- Three latch slides hold a tap-off box to its busbar trunking. Each needs a part that keeps it in its guide from behind and ends its travel. That makes 60,000 a year.
- Datum: x from the slide's centre line, y outward from the trunking's mid-height, z forward from the casing's face.
- Seats: two plastic bosses at x ±17.5, y 67, ending at z 5.7, with 2.9 mm pilot holes.
- Slide: 25 mm wide, its back at z 5.85. A step at y 57.5 must be stopped after 4.5 mm of outward travel.
- Interlock pin, at two of the three places: 5 mm across, at x 0, y 68. A 9 mm clip on it must stop against this part with 6 N. Ahead of the clip the pin is 5 mm thick for 2.3 mm, then tapers to its neck by 2.8 mm; this length must not enter the slide.
- Load: 39 N × 59 / 108 = 21 N toward the trunking, on one claw at y 52. The slide's front bears on the box out to y 78.
- Room: x ±40, y up to 84.
- It sits outside the sealed enclosure.

A flat plate does all three jobs, so it is pierced and blanked from 3 mm galvanised steel, which suits a place outside the seal. It measures 47 × 15 mm.

- **Travel stop:** the inner edge lies at y 62, so the slide's step meets it after 4.5 mm.
- **Thickness:** with the clip against its back, the plate houses the pin's thick end, 2.8 mm long. A 2 mm plate would let that end 0.65 mm into the slide and jam it.
- **Strength:** the claw pulls beyond the plate's edge, which raises the load to 21 × (78 − 52) / (78 − 62) = 34 N. Over the 35 mm between screws that is 34 × 35 / 4 = 298 N·mm. At the pin hole 9.6 mm of width remains, so the stress is 298 / 14.4 = 21 MPa, which is low for steel.
- **Holes:** 4 mm for the 3.5 mm screws and 5.4 mm for the pin. The place without a pin takes the same plate, so one die serves all three.

The part in build123d (millimetres):

```python
"""Keeper. Its origin, in the middle of the inner edge at the back, lies at x 0, y 62, z 2.7 of the brief's datum; the axes point the same way."""

from build123d import *

KEEPER_T = 3
KEEPER_Y = 62
KEEPER_H = 15
KEEPER_W = 47
KEEPER_FIX = [(-17.5, 67), (17.5, 67)]
LOCK_Y = 68
LOCK_D = 5
CLEAR = 4
ADD, CUT = Mode.ADD, Mode.SUBTRACT


def level(x, y, z0, z1):
    return Plane((x, y, z0), (1, 0, 0), (0, 0, z1 - z0))


def pad(x0, x1, y0, y1, z0, z1, draft=0.0, r=0.0, mode=ADD):
    """A rectangle at z0, drawn to z1 and narrowing by its draft."""
    with BuildSketch(level((x0 + x1) / 2, (y0 + y1) / 2, z0, z1)) as plan:
        RectangleRounded(abs(x1 - x0), abs(y1 - y0), r) if r else Rectangle(abs(x1 - x0), abs(y1 - y0))
    return extrude(plan.sketch, abs(z1 - z0), taper=draft, mode=mode)


def pegs(points, d, z0, z1, draft=0.0, mode=ADD):
    """Round bosses or holes, d across at z0."""
    with BuildSketch(*[level(x, y, z0, z1) for x, y in points]) as plan:
        Circle(d / 2)
    return extrude(plan.sketch, abs(z1 - z0), taper=draft, mode=mode)


KEEPER_HOLES = [((x, y - KEEPER_Y), CLEAR) for x, y in KEEPER_FIX] + [((0, LOCK_Y - KEEPER_Y), LOCK_D + 0.4)]

with BuildPart() as keeper:
    pad(-KEEPER_W / 2, KEEPER_W / 2, 0, KEEPER_H, 0, KEEPER_T, r=2)
    for place, d in KEEPER_HOLES:
        pegs([place], d, 0, KEEPER_T, mode=CUT)

result = keeper.part
```
